- The same pin serves twice in a breaker's trip mechanism: as the pivot of a swinging cradle, and as the stop that the cradle strikes after a trip. Both also tie two side plates together.
- Datum: the plane midway between the plates. Their inner faces are 11.5 mm from it on each side; they are 1.2 mm thick, with 3.1 mm holes.
- The cradle, 2 mm thick, swings 21° at the datum plane on a 4.1 mm bore. Loose tubes of 4.2 mm bore flank it.
- The stop's axis is 3 mm along and 7 mm forward of the pivot's. The cradle's stop face comes to rest 2 mm from that axis.
- Outside each plate, 0.7 mm is free.
- Load at mid-span: under 250 N (two springs at an estimated 72 N, plus 104 N from the contacts).
- 8,000 operations, greased.
- 400,000 a year.

The middle of this pin must resist wear and blows, while its ends must be soft enough to rivet. 16MnCr5 allows both: only the journal is case hardened, with the tails masked. The quench still brings tails this thin to about 40 HRC, too hard to rivet, so they are softened again by induction. The cradle touches only the middle 2 mm of the journal, so it does no harm if the journal's ends soften too. At 400,000 a year the stepped shape is cold headed, with hardly any waste.

The journal is 4 mm in diameter, to run in the cradle's 4.1 mm bore and to meet its stop face at the right angle of swing. It is 23 mm long, so its shoulders set the distance between the plates.

With the whole load at mid-span, bending gives 250 × 23/4 = 1,440 N·mm. On a 4 mm round (6.3 mm³) that is about 230 MPa, which this steel carries. That is the steady load only, without the cradle's blow on the stop. If only the pin flexed, at about 10,400 N/mm, a blow of just 0.05 J would peak near 1,000 N and 930 MPa. The energy of the blow is not yet known, so the stop pin has still to be shown to stay straight through the 8,000 operations.

The 3 mm tails pass through the plates and are riveted over into heads 4.2 mm across. The heads are only 0.5 mm high, because 0.7 mm is free outside the plates.

The model, in build123d:

```python
"""Frame pin."""

from build123d import *

SIDES = (-1, 1)
PIN = 3
JOURNAL = 4
UPSET = 1.4
HEAD_H = 0.5
GROOVE_D = 2.6
FRAME_T = 1.2
FRAME_X = 11.5
CUT = Mode.SUBTRACT


def disc(d, centre=(0, 0)):
    with BuildSketch() as sketch, Locations(centre):
        Circle(d / 2)
    return sketch.face()


def across(face, x0, x1, mode=Mode.ADD):
    """Extrudes a (y, z) outline from x0 to x1."""
    add(extrude(Plane.YZ.offset(x0) * face, x1 - x0, mode=Mode.PRIVATE), mode=mode)


FRAME_OUT = FRAME_X + FRAME_T
FRAME_PIN = [(PIN, -FRAME_OUT, -FRAME_X), (JOURNAL, -FRAME_X, FRAME_X), (PIN, FRAME_X, FRAME_OUT)]
steps = FRAME_PIN
heads = SIDES
grooves = ()

with BuildPart() as part:
    for d, x0, x1 in steps:
        across(disc(d), x0, x1)
    for s in heads:
        across(disc(UPSET * d), s * x1, s * (x1 + HEAD_H))
    for groove in grooves:
        across(disc(2 * PIN) - disc(GROOVE_D), *groove, CUT)

result = part.part
```
